- Last gear of a ball lift; it turns the wheel that pushes the balls.
- Datum: a moulded back wall, with sizes measured forward from it along the axis.
- Turns on a fixed post, 7 mm thick at the wall, narrowing 0.6° a side over 38 mm. A seat round the post stands 0.4 proud.
- Driven by a nylon pinion: 14 teeth, module 0.6, 20°, shift +0.25, 29.4 mm from the axis, from 0.5 to 5.5 mm forward.
- Passes a plate at 16.5 to 19 mm through a hole of 12.5.
- Drives a wheel whose socket, 11.7 mm round with flats 10.2 apart, spans 28.8 to 36 mm.
- 0.4 N m in use, 0.9 in a jam, at 57 rpm with silicone grease.
- Yearly need: 3,000.

The centre distance calls for 84 teeth, with a shift of -0.25 to suit the pinion. A jam puts 0.9 N m on the 25.2 mm pitch radius, or 36 N on one tooth. With teeth 4.5 mm wide and a form factor of 0.4 the root sees about 33 MPa, which acetal stands for the moment until the motor cuts out.

Gear and hub are one moulding, so no joint has to carry the torque between them. The hub runs forward through the plate and ends in two flats 10 mm apart for the wheel.

Post and bore both need draft to leave their moulds. I taper the bore by the same 0.6° and in the same direction as the post, which keeps 0.25 mm of play all along and gives a long bearing that doesn't let the wheel wobble. A 2 mm recess in the front face leaves a 2.5 mm web, so the disc cools evenly.

The part in build123d (millimetres):

```python
"""Main gear, about y. The face of the back wall lies at y = 25, and forward is toward -y; the hub reaches through the plate to the wheel that pushes the balls."""

import math
from build123d import *

DRAFT = 0.6
PANEL_Y = 25
MODULE, SHIFT, BACKLASH = 0.6, 0.25, 0.12
MAIN_TEETH = 84
MAIN_W = 4.5
GEAR_Y = {"main": 20, "second": 15.5, "first": 10.8, "pinion": 10.2}
MAIN_POST_D = 7
HUB_D = 12
HUB_FLATS = 10
PICKUP_Y = (-13, 4.5)


def spot(axis, u, v, w):
    return Vector(*{"x": (w, u, v), "y": (u, w, v), "z": (u, v, w)}[axis])


def rect(u0, u1, v0, v1, r=0):
    return [(u0, v0, r), (u1, v0, r), (u1, v1, r), (u0, v1, r)]


def polar(r, angle, centre=(0, 0)):
    return centre[0] + r * math.cos(math.radians(angle)), centre[1] + r * math.sin(math.radians(angle))


def outline(corners, axis, at, grow=0):
    """The closed wire through the corners, offset outward by grow."""
    points = [Vector(c[0], c[1]) for c in corners]
    hand = math.copysign(1, sum(a.cross(b).Z for a, b in zip(points, points[1:] + points[:1])))
    arcs = []
    for k, corner in enumerate(corners):
        come, go = (points[k] - points[k - 1]).normalized(), (points[(k + 1) % len(points)] - points[k]).normalized()
        mitre = Vector(come.Y + go.Y, -come.X - go.X) * (hand / (1 + come.dot(go)))
        tip, radius = points[k] + mitre * grow, corner[2] if len(corner) > 2 else 0
        if radius:
            radius = max(radius + grow * math.copysign(1, hand * come.cross(go).Z), 0.3)
            half = math.acos(come.dot(go)) / 2
            run = radius * math.tan(half)
            arcs.append([tip - come * run, tip + (go - come).normalized() * radius * (1 / math.cos(half) - 1), tip + go * run])
        else:
            arcs.append([tip])
    arcs = [[spot(axis, p.X, p.Y, at) for p in arc] for arc in arcs]
    edges = []
    for arc, following in zip(arcs, arcs[1:] + arcs[:1]):
        edges += [Edge.make_three_point_arc(*arc)] if len(arc) == 3 else []
        edges.append(Edge.make_line(arc[-1], following[0]))
    return Wire(edges)


def prism(corners, axis, a, b, draft=0, grow=0):
    """The outline extruded from a to b; it narrows toward b by the draft."""
    if not draft:
        return Solid.extrude(Face(outline(corners, axis, a, grow)), spot(axis, 0, 0, b - a))
    return Solid.make_loft([outline(corners, axis, a, grow), outline(corners, axis, b, grow - abs(b - a) * math.tan(math.radians(draft)))], ruled=True)


def peg(d, axis, centre, a, b, draft=0):
    """A round feature of diameter d at a; it narrows toward b by the draft."""
    plane, length = Plane(spot(axis, *centre, a), z_dir=spot(axis, 0, 0, b - a)), abs(b - a)
    return Solid.make_cone(d / 2, d / 2 - length * math.tan(math.radians(draft)), length, plane) if draft else Solid.make_cylinder(d / 2, length, plane)


def turned(corners, axis="z"):
    """An outline of (radius, place along the axis), revolved."""
    face = Face(outline(corners, "y", 0))
    return {"z": Rot(0, 0, 0), "y": Rot(-90, 0, 0), "x": Rot(0, 90, 0)}[axis] * Solid.revolve(face, 360, Axis.Z)


def join(*features):
    add(list(features))


def cut(*features):
    add(list(features), mode=Mode.SUBTRACT)


def whole(shape):
    """The result of a boolean operation as one shape."""
    solids = [s for item in (shape if isinstance(shape, list) else [shape]) for s in item.solids()]
    return solids[0] if len(solids) == 1 else Compound(solids)


def common(first, *others):
    for other in others:
        first = whole(first & other)
    return first


def teeth(count, shift, a, b):
    """An involute spur gear about y, from a to b; its first tooth points along +x."""
    pitch = MODULE * count / 2
    base, tip, root = pitch * math.cos(math.radians(20)), pitch + MODULE * (1 + shift), pitch - MODULE * (1.25 - shift)
    involute = lambda r: math.tan(t := math.acos(min(base / r, 1))) - t
    thick = MODULE * (math.pi / 2 + 2 * shift * math.tan(math.radians(20))) - BACKLASH
    half = lambda r: math.degrees(thick / (2 * pitch) + involute(pitch) - involute(r))
    radii, edges = (root, (root + tip) / 2, tip), []
    flank = lambda k, side: [spot("y", *polar(r, 360 * k / count + side * half(r)), a) for r in radii]
    for k in range(count):
        rise, fall = flank(k, -1), flank(k, 1)[::-1]
        edges += [Edge.make_three_point_arc(*rise), Edge.make_line(rise[2], fall[0]), Edge.make_three_point_arc(*fall), Edge.make_line(fall[2], flank(k + 1, -1)[0])]
    return Solid.extrude(Face(Wire(edges)), Vector(0, b - a, 0))


def hub_flats(grow, a, b):
    return common(peg(HUB_D - 0.5 + 2 * grow, "y", (0, 0), a, b, DRAFT), prism(rect(-8, 8, -HUB_FLATS / 2, HUB_FLATS / 2), "y", a, b, DRAFT, grow))


face = GEAR_Y["main"]
with BuildPart() as gear:
    add(teeth(MAIN_TEETH, -SHIFT, face, face + MAIN_W))
    cut(turned([(7, face - 1), (22.4, face - 1), (22.2, face + 2), (7.2, face + 2)], "y"))
    join(peg(HUB_D + 0.1, "y", (0, 0), face + 1, -3.8, DRAFT), hub_flats(0, -3.8, PICKUP_Y[0] + 2.1))
    cut(peg(MAIN_POST_D + 0.25, "y", (0, 0), PANEL_Y + 0.5, PICKUP_Y[0], DRAFT))

result = gear.part
```
